Grippers bolt to this piece, which rides up and down the front of a column with 15 kg on it; an emergency stop loads its face with about 910 N along the travel. It is carried by a neck, 26 mm along the travel by 28 across, its corners rounded to 5 and its end chamfered 0.5, that comes out through a slot 42 wide and has four M5 threads at 15 × 17 in its end. The neck's end stands 8.7 in front of the column's face, measured as 24.5 from the base of the toothed clamp it belongs to. Either side of the neck, belt ends 40 wide lie in that clamp up to 55 from the centre, their backs 5.3 inside the column's face, and must be pressed down. The tool needs six M8, rows 90 apart, 28 pitch along the travel, and two 6 mm dowel holes at ±28. 150 a year.

One milled block of 6061 does two jobs: tool plate and belt clamp. The plate is 85 × 120 × 20 mm, which leaves at least 14 mm from the M8 centres to its edges. Behind it a tongue 40 wide reaches into the slot, with 1 mm each side, and presses the belt into its teeth. The tongue is 112 long to cover every tooth, but beyond the plate it is only 5 high, so its ends stay inside the slot.

The neck enters a pocket 14 deep with 0.1 mm of play. Its walls carry the 910 N on the 18 mm between the neck's rounded corners and, clear of both chamfers, over 13 of the depth, at about 910 / (18 × 13) = 3.9 MPa, so the four M5 screws see only tension. With the load at the face, 20 mm from the middle of those walls, that is 910 × 20 / 15 / 2 = about 610 N each. Their heads are sunk, leaving the tool face flat. Tumbling breaks the edges that hands meet.

The part in CadQuery (millimetres):

```python
"""Slider: x runs along the travel, and z out of the column from the belt's backs, 10.5 in front of the toothed clamp's base."""

import cadquery as cq

ON_FLOOR = (True, True, False)
BOTH = (-1, 1)
PITCH = {3: 0.5, 4: 0.7, 5: 0.8, 6: 1, 8: 1.25}
CORE = {3: 2.5, 4: 3.3, 5: 4.2, 6: 5, 8: 6.8}
CLEARANCE = {3: 3.4, 4: 4.5, 5: 5.5, 6: 6.6, 8: 9}
COUNTERBORE = {4: 8, 5: 9.5, 6: 11, 8: 14}
RUN_OUT = 3  # pitches drilled below a blind thread
REAM_STOCK, REAM_RUN_OUT = 0.2, 1
DOWEL_D = 6
DOWEL_DEPTH = 10
LEAD_IN, SMALL_LEAD_IN = 0.5, 0.3

BELT_W = 40
Z_CLAMP_L = 112
CLAMP_PLAY = 0.1
NECK_L, NECK_W, NECK_R, NECK_ENTRY = 26, 28, 5, 14  # the Z clamp's neck carries the slider
NECK_SCREWS = [(i * 7.5, j * 8.5) for i in BOTH for j in BOTH]
BLOCK_SIDE = 120  # across the column, and the plate is as wide
CORNER_R = 2
SLIDER_L, SLIDER_T, TONGUE_H, TONGUE_END_H = 85, 20, 7, 5
SLIDER_FACE = TONGUE_H + SLIDER_T
TOOL_THREAD = 8
TOOL_THREADS = [(k * 28, s * 45) for s in BOTH for k in (-1, 0, 1)]  # tool face
TOOL_THREAD_DEPTH = 13
TOOL_DOWELS = [(s * 28, 0) for s in BOTH]

plate = (
    cq.Workplane("XY", origin=(0, 0, TONGUE_H))
    .box(SLIDER_L, BLOCK_SIDE, SLIDER_T, centered=ON_FLOOR)
    .edges("|Z")
    .fillet(CORNER_R)
)

# reaches into the slot and presses the belt ends into their clamp
tongue = cq.Workplane("XY").box(SLIDER_L, BELT_W, TONGUE_H, centered=ON_FLOOR)

# its ends lie inside the slot
tongue_ends = (
    cq.Workplane("XY")
    .box(Z_CLAMP_L, BELT_W, TONGUE_END_H, centered=ON_FLOOR)
    .edges("|Z")
    .fillet(CORNER_R)
)

neck_seat = (
    cq.Workplane("XY")
    .box(NECK_L + 2 * CLAMP_PLAY, NECK_W + 2 * CLAMP_PLAY, NECK_ENTRY, centered=ON_FLOOR)
    .edges("|Z")
    .fillet(NECK_R - 0.5)
)

slider = (
    plate.union(tongue)
    .union(tongue_ends)
    .cut(neck_seat)
    # the mouth of the pocket
    .edges(cq.selectors.BoxSelector((-NECK_L / 2 - 1, -NECK_W / 2 - 1, -1), (NECK_L / 2 + 1, NECK_W / 2 + 1, 1)))
    .chamfer(LEAD_IN)
)

slider = (
    slider.faces(">Z")
    .workplane(origin=(0, 0, SLIDER_FACE))
    .pushPoints(NECK_SCREWS)
    .cboreHole(CLEARANCE[5], COUNTERBORE[5], 6, SLIDER_FACE - NECK_ENTRY)
    .pushPoints(TOOL_THREADS)
    .cboreHole(
        CORE[TOOL_THREAD],
        TOOL_THREAD,
        TOOL_THREAD_DEPTH,
        TOOL_THREAD_DEPTH + RUN_OUT * PITCH[TOOL_THREAD],
    )
    .pushPoints(TOOL_DOWELS)
    .cskHole(DOWEL_D, DOWEL_D + 2 * SMALL_LEAD_IN, 90, DOWEL_DEPTH)
    .pushPoints(TOOL_DOWELS)
    .hole(DOWEL_D - REAM_STOCK, DOWEL_DEPTH + REAM_RUN_OUT)
)

result = slider
```
